- Joins a flat plastic cup holder to the tool face of a robot arm. Datum: the tool face, with its axis as z, pointing outward.
- Tool face (ISO 9409-1-50-4-M6): four M6 threads, 10 mm deep, on a 50 mm circle at 45° to x; a centring bore of 31.5 mm, 6 mm deep; a 6 mm pin hole at x = 0, y = 25, 6.5 mm deep.
- Cup holder: a 12 mm plate that stands on edge along x. That edge has two M4 threads, 14 mm deep, at x = ±9.
- Load: a full cup, 10 N, 120 mm from the tool face, so 1.2 N m in either direction.
- Drinks are spilt on it, and it is washed daily.
- Holder and foot come off the arm together.
- 1,500 a year.

The piece is round apart from one groove, so it is turned from 6061-T6, then milled and drilled, and anodised black against spills. The disc is 65 mm across and 8 mm thick. A 31.4 mm spigot, 4 mm long, centres it in the tool bore without touching the bottom.

The plate stands in a groove 12.2 mm wide and 4 mm deep, whose walls keep it from twisting. Its two M4 screws come from below. Their heads, 4 mm high, sit in counterbores 4.5 mm deep and so lie 0.5 mm inside the spigot's end. The foot still seats flat, and 3.5 mm of metal remains under them.

Four 6.6 mm holes take the M6 screws from the front. Their heads stand more than 6 mm clear of the plate, so the whole holder comes off without being taken apart. The pin hole is reamed to 5.98 mm and grips the pin, which then leaves with the foot.

CAD program (OpenSCAD, mm):

```openscad
// Fork foot.

$fn = 192;

DOWEL_GRIP = 0.02;  // a dowel's hole is reamed so much under size where it grips, and over size where it slips
LEAD_IN = 0.5;
TOOL_BORE = 31.5;
TOOL_PCD = 50;
TOOL_PIN = 6;
FORK_T = 12;
FORK_FOOT = 8;
FOOT_D = 65;
FORK_GROOVE = 4;
FOOT_SPIGOT = 4;
FORK_SCREWS = [[-9, 0], [9, 0]];
FORK_COUNTERBORE = [8, 4.5];  // diameter, depth
M4_CLEARANCE = 4.5;
M6_CLEARANCE = 6.6;
FOOT_CHAMFER = 1;
eps = 0.01;

function polar(radius, angle) = [radius * cos(angle), radius * sin(angle)];

function circle_of(pcd, count, start = 0) =
    [for (k = [0 : count - 1]) polar(pcd / 2, start + 360 * k / count)];

// Round bars that stand on z at the spots.
module bars(spots, diameter, z, height) {
    for (s = spots)
        translate([s[0], s[1], z])
            cylinder(d = diameter, h = height);
}

module foot_blank() {
    spigot_r = (TOOL_BORE - 0.1) / 2;
    foot_r = FOOT_D / 2;
    rotate_extrude()
        polygon([
            [0, -FOOT_SPIGOT],
            [spigot_r - LEAD_IN, -FOOT_SPIGOT],
            [spigot_r, -FOOT_SPIGOT + LEAD_IN],
            [spigot_r, 0],
            [foot_r, 0],
            [foot_r, FORK_FOOT - FOOT_CHAMFER],
            [foot_r - FOOT_CHAMFER, FORK_FOOT],
            [0, FORK_FOOT]
        ]);
}

module foot() {
    difference() {
        foot_blank();

        // groove for the fork
        translate([-FOOT_D / 2 - 1, -(FORK_T + 0.2) / 2, FORK_FOOT - FORK_GROOVE])
            cube([FOOT_D + 2, FORK_T + 0.2, FORK_GROOVE + eps]);

        // tool screws and dowel
        bars(circle_of(TOOL_PCD, 4, 45), M6_CLEARANCE, -eps, FORK_FOOT + 2 * eps);
        bars([[0, TOOL_PCD / 2]], TOOL_PIN - DOWEL_GRIP, -eps, FORK_FOOT + 2 * eps);

        // fork screws, counterbored from below
        bars(FORK_SCREWS, M4_CLEARANCE, -FOOT_SPIGOT - eps, FORK_FOOT + FOOT_SPIGOT + 2 * eps);
        bars(FORK_SCREWS, FORK_COUNTERBORE[0], -FOOT_SPIGOT - eps, FORK_COUNTERBORE[1] + eps);
    }
}

foot();
```
